Two parallel lift arms carry the working head of a concrete machine, and something has to keep them square to each other. That is this part.

The arms are welded steel tubes, 50.8 mm wide and 63.5 mm high, with inner faces 238.2 mm either side of the midline. They hinge at both ends, 390 mm apart. The part meets them 170 mm from the rear hinge, centred on their height.

If the head catches sideways while the machine steers, 780 N acts across the front hinges. Assume that the hinges give no help against racking.

A saddle for five cables sits on top, held by two M6 screws 90 mm apart, centred 125 mm to one side of the midline. There is no access from below once the frame is welded. Wet cement and hosing are daily. Quantity: 120 a year.

With free hinges, the side force must be resisted by bending at this part's ends: 780 N × 390 mm / 2 = 152 N m at each. A flat strap would hold the spacing but fold under that.

A square tube of 50.8 by 3 mm has about 8,100 mm³ of section modulus, so the stress is near 19 MPa. It is as wide as the arms and lower than they are, which leaves a ledge for weld above and below. S355 matches the arms for welding.

It is sawn square to 476.45 mm, the distance between the arms. The only other work is two 9 mm holes in the top wall, 80 and 170 mm from the middle. They take closed-end M6 rivet nuts, set from above after painting. Those grip a 3 mm wall, give a full thread where tapping would leave three turns, and keep water out of the tube.

The model, in FreeCAD:

```python
"""Arm tie."""

import FreeCAD as App
import Part
from FreeCAD import Vector

PLATE6 = 6.35
TUBE_WALL = 3
RIVET_HOLE = 9
SIDES = (-1, 1)
FRAME_Y = 308
FRAME_IN = FRAME_Y - PLATE6
PIN_FLANGE = 2.5
BOSS_L = 69.85
FORK_GAP = BOSS_L + 2 * PIN_FLANGE + 1.2
ARM_Y = FRAME_IN - FORK_GAP / 2
ARM_W = 50.8
SADDLE_Y = 125
SADDLE_PITCH = 90


def rounded_bar(width, height, length, radius):
    """Bar along x, about its middle, with its long edges rounded."""
    bar = Part.makeBox(length, width, height, Vector(-length / 2, -width / 2, -height / 2))
    long_edges = [e for e in bar.Edges if e.BoundBox.XLength > length / 2]
    return bar.makeFillet(radius, long_edges)


def box_tube(width, height, length):
    """Square or oblong tube along x, about its middle."""
    outer = rounded_bar(width, height, length, 2 * TUBE_WALL)
    inner = rounded_bar(width - 2 * TUBE_WALL, height - 2 * TUBE_WALL, length + 2, TUBE_WALL)
    return outer.cut(inner)


TIE_L = 2 * ARM_Y - ARM_W


def make_arm_tie():
    tie = box_tube(ARM_W, ARM_W, TIE_L)
    for s in SIDES:
        # through the top wall only
        start = Vector(SADDLE_Y + s * SADDLE_PITCH / 2, 0, ARM_W / 2 + 1)
        tie = tie.cut(Part.makeCylinder(RIVET_HOLE / 2, TUBE_WALL + 2, start, Vector(0, 0, -1)))
    return tie


result = make_arm_tie()
Part.show(result)
```
